- A window in the nose of a palm-sized flying toy. It spreads the light of a 3 mm LED, so that the player sees which end is the front.
- Datum: inner face of the nose wall, on the light's axis.
- The wall is 1.1 mm thick with a 6.0 mm round hole, split 1 mm below the axis; its upper part is fitted last, from above.
- Supports stand 1.15 mm behind the datum, from 2.6 mm either side of the axis outward.
- A floor lies 3.5 mm below the axis.
- The LED's domed tip reaches to 1.0 mm behind the datum.
- Nose-first crashes and 1.5 m falls; it must not come out, as children handle the toy.
- 200,000 a year.

This piece must pass light and take knocks on the nose, so I mould it in clear PC. A 5.8 mm barrel fills the 6.0 mm hole with 0.1 mm of play all round. Behind it a flange of 6.9 mm, 1.0 mm thick, overlaps the hole's edge by 0.45 mm and can't pass outward. The wall and the supports trap the flange, so there is nothing to glue or snap, and being round it can drop in at any angle.

The back has a hollow 3 mm across and 0.5 mm deep. It does two jobs: it spreads the beam, and it makes room for the LED's tip, which reaches 0.1 mm past the flange's rear face. The front has a crown of 0.2 mm and ends about level with the nose.

The model, in CadQuery:

```python
"""Nose lens. The light leaves along +z; the front of the flange lies on z = 0, which is 0.1 mm behind the nose wall's inner face."""

import cadquery as cq

LENS_D, LENS_T, LENS_CROWN = 5.8, 1.2, 0.2
FLANGE_D, FLANGE_T, DISH_D, DISH_H = 6.9, 1, 3, 0.5

rim, dish = LENS_T - LENS_CROWN / 2, DISH_D / 2
crown_r = ((LENS_D / 2) ** 2 + LENS_CROWN**2) / (2 * LENS_CROWN)
dish_r = (dish**2 + DISH_H**2) / (2 * DISH_H)

lens = (
    cq.Workplane("XZ")
    .moveTo(dish, -FLANGE_T)
    .lineTo(FLANGE_D / 2, -FLANGE_T)
    .lineTo(FLANGE_D / 2, 0)
    .lineTo(LENS_D / 2, 0)
    .lineTo(LENS_D / 2, rim)
    .radiusArc((0, rim + LENS_CROWN), -crown_r)
    .lineTo(0, DISH_H - FLANGE_T)
    .radiusArc((dish, -FLANGE_T), dish_r)  # spreads the beam
    .close()
    .revolve(360, (0, 0, 0), (0, 1, 0))
)

result = lens
```
